The middle bone of a robot thumb turns from 12 to 67° in a 7.2 mm wide fork, on a 2.5 mm pin that is the datum; z runs along the bone and x toward the gripping side. The next bone's 6.6 mm tongue turns on a like pin at z = 32.3 mm. A drag link 1.52 mm thick pulls with up to 320 N on a 2.5 mm pin, 6 mm long, 7.5 mm from the datum, 35° from z toward x. In the same middle plane a second link of that thickness crosses from the thumb's root to the next bone. A return spring hooks over a pin 6.3 mm from the far pivot, 50° toward the back. At 10° the bone must stop against a 2.5 mm pin in the root, 5 mm from the datum at 45° toward the back. Plastic covers screw on from both sides, with their bosses 12 mm apart. We build 200 a year.

Link geometry decides this bone: four holes must keep their distances, so all are reamed in one clamping. I mill it from 7075 plate in two set-ups and anodise it black.

It is 12 mm wide to meet the covers. The tongue is 6.6 mm, bored 4 mm for a bronze bush, and the far fork has a 7.2 mm gap between 2.4 mm cheeks. Both links run in one slot, 1.8 mm wide and open to the gripping side, so the back stays a solid spine.

The drag link's pin is held by two 2.4 mm leaves, over 2.1 mm in each as it is 6 mm long: 320 / (2 × 2.1 × 2.5) = 30 MPa of bearing pressure. The shoulder lies so near that this hole gets no lead-in; the others do.

The neck behind the tongue is shaped to lie on the root's pin at 10°, two degrees past the working range. That gives the drive a firm stop to find its zero. Two cross holes take the covers' M2 screws.

The part in CadQuery (millimetres):

```python
"""Thumb frame."""

import math
import cadquery as cq

BEND_STOP = 10
THUMB_L = 32.3
THUMB_CRANK = (7.5, 35)
THUMB_ANCHOR = (5, -45)
FRAME_W, FORK_GAP, TONGUE_W, LINK_SLOT = 12, 7.2, 6.6, 1.8
FORK_DEPTH, SHOULDER, HUB_R, LOBE_R, CORNER_R = 8.3, 7.6, 3.4, 2.3, 1.7
FRAME_REAR, FRAME_FRONT, STOP_SLANT = -7.2, 3.4, 51  # the tongue's neck, which an open digit lays against its anchor pin
PIN_D, PIN_HOLE, LEAD_IN = 2.5, 2.495, 0.3  # an m6 pin is 0.012 tight, which leaves the thinnest eye at 360 MPa
BUSH_D = 4
SPRING_ANCHOR = (6.3, -50)
THUMB_SCREWS = [(-1.4, 16.3), (-0.4, 26.2)]


def polar(r, angle, z=0):
    return r * math.sin(math.radians(angle)), z + r * math.cos(math.radians(angle))


def outline(corners):
    """Tangent lines round circles (x, z, radius), anticlockwise; a negative radius is an inside corner."""
    runs = []
    for (x0, y0, r0), (x1, y1, r1) in zip(corners, corners[1:] + corners[:1]):
        dx, dy = x1 - x0, y1 - y0
        angle = math.atan2(dy, dx) - math.acos((r0 - r1) / math.hypot(dx, dy))
        u, v = math.cos(angle), math.sin(angle)
        runs.append(((x0 + u * r0, y0 + v * r0), (x1 + u * r1, y1 + v * r1)))
    sketch = cq.Workplane("XZ").moveTo(*runs[0][0])
    for (_, b), (c, _) in zip(runs, runs[1:] + runs[:1]):
        sketch = sketch.lineTo(*b).tangentArcPoint(c, relative=False)
    return sketch.close()


def across(part, spots, width):
    """Places (x, z) on the +y face of a frame, z pointing out of it."""
    face = cq.Workplane("ZX", origin=(0, width / 2, 0))
    return part.copyWorkplane(face).pushPoints([(z, x) for x, z in spots])


lobe = polar(*THUMB_CRANK)
anchor = polar(*SPRING_ANCHOR, THUMB_L)
fork_floor = THUMB_L - FORK_DEPTH

# a fuller neck, which the open thumb lays against its anchor pin
pin_x, pin_z = polar(THUMB_ANCHOR[0], THUMB_ANCHOR[1] - BEND_STOP)
stop_x, stop_z = polar(CORNER_R - PIN_D / 2, STOP_SLANT)

heel = 0.4  # the heel is set in to clear the plastic cover of the thumb's root behind it
corners = [
    (FRAME_REAR + heel + 1, SHOULDER + 1, 1),
    (pin_x - stop_x, pin_z - stop_z, -CORNER_R),
    (0, 0, HUB_R),
    (*lobe, LOBE_R),
    (FRAME_FRONT + CORNER_R, lobe[1] + 5.5, -CORNER_R),
    (0, THUMB_L, HUB_R),
    (*anchor, LOBE_R - 0.1),  # the spring's eye is itself the rear corner
]
frame = outline(corners).extrude(FRAME_W / 2, both=True)

# the tongue
cheek = cq.Workplane("XY").box(20, (FRAME_W - TONGUE_W) / 2, SHOULDER + 5, centered=(True, False, False))
for y in (-FRAME_W / 2, TONGUE_W / 2):
    frame = frame.cut(cheek.translate((0, y, -5)))

# the slot that the links run in
slot = [(-10, -5), (10, -5), (10, fork_floor), (-2.8, fork_floor), (-6.1, SHOULDER)]
frame = frame.cut(cq.Workplane("XZ").polyline(slot).close().extrude(LINK_SLOT / 2, both=True))

# the fork
frame = frame.cut(
    cq.Workplane("XY", origin=(0, 0, fork_floor)).box(20, FORK_GAP, 50 - fork_floor, centered=(True, True, False))
)

# screws, bush and pins
frame = across(frame, THUMB_SCREWS, FRAME_W).hole(2)
frame = across(frame, [(0, 0)], TONGUE_W).cskHole(BUSH_D, BUSH_D + 2 * LEAD_IN, 90)
frame = across(frame, [lobe], FRAME_W).hole(PIN_HOLE)  # the shoulder leaves no room for a lead-in
frame = across(frame, [(0, THUMB_L), anchor], FRAME_W).cskHole(PIN_HOLE, PIN_HOLE + 2 * LEAD_IN, 90)

result = frame
```
